Please design the seal that goes round a fixed stopper in a vane actuator's chamber. It keeps apart two chambers, with up to 1.0 MPa on either side and 1.5 at proof.

The stopper has a groove 2.4 mm wide round all four sides. Across the groove's floors it measures 11.4 x 40.4 mm. The surfaces to seal lie 1.8 mm out from those floors: a 24 mm hub on one long side, a 54 mm bore on the other, and a flat floor at each end. The hub's steel stops 2 mm short of each floor; a nitrile collar bonded to it fills the rest, turns with it and tapers to 23.6 mm at the floor. Where bore and floors meet there is an R2.5 corner; at the hub the corners are sharp.

The hub turns 101 degrees back and forth under the seal, and the other three sides stand still. It works greased, in dry air at 5 to 60 °C. Leakage and drag both matter. Each actuator has two, so 12,000 a year.

One closed frame has no ends to leak, so I mould it in nitrile as a flat ring with a window of 11.4 x 40.4 mm, the size across the groove's floors.

The section is 2.2 mm high in 1.8 mm of room, which is 0.4 mm of squeeze, or 18 %. A foot 2.3 mm wide and 0.8 mm high fills the groove, so pressure from either side can't roll it. The lip above is 1.3 mm wide with rounded edges, for low drag on the turning hub and room to bulge.

The two corners towards the bore are R2.9, the chamber's R2.5 plus the squeeze. The hub's corners are only R0.8, to fill the sharp corner there. At the collars' small ends the squeeze falls to 0.2 mm, and the R0.8 still reaches past the corner, but by only 0.08 mm.

The mould parts at the foot's side, not at the middle of the lip. One half then forms the whole lip, and the flash ends up down in the groove. The frame has to fold inward out of the mould once the window's core is gone.

The part in CadQuery (millimetres):

```python
"""Stopper seal. A frame round the stopper, drawn free: its foot fills the groove, its lip presses on hub, bore and both floors."""

import cadquery as cq

BORE_D, CHAMBER_L = 54, 44  # the chamber's bore and its length from floor to floor
FLOOR_R = 2.5
HUB_D = 24
SEAL_SEAT = 1.8
SEAL_W = 1.3
SEAL_H = 2.2
SEAL_FOOT_W, SEAL_FOOT_H = 2.3, 0.8  # flash only on the foot's edges, none on the lip
SEAL_WINDOW = ((BORE_D - HUB_D) / 2 - 2 * SEAL_SEAT, CHAMBER_L - 2 * SEAL_SEAT)  # across the groove's floors

(width, length), squeeze = SEAL_WINDOW, SEAL_H - SEAL_SEAT
seal = (
    cq.Workplane("XY")
    .box(width + 2 * SEAL_H, length + 2 * SEAL_H, SEAL_W)
    .edges("|Z and >X")
    .fillet(FLOOR_R + squeeze)
    .edges("|Z and <X")
    .fillet(2 * squeeze)
    .faces("|Z")
    .edges()
    .fillet(0.5)
)
foot = cq.Workplane("XY").box(width + 2 * SEAL_FOOT_H, length + 2 * SEAL_FOOT_H, SEAL_FOOT_W)
window = cq.Workplane("XY").box(width, length, SEAL_FOOT_W)

result = seal.union(foot).cut(window)
```
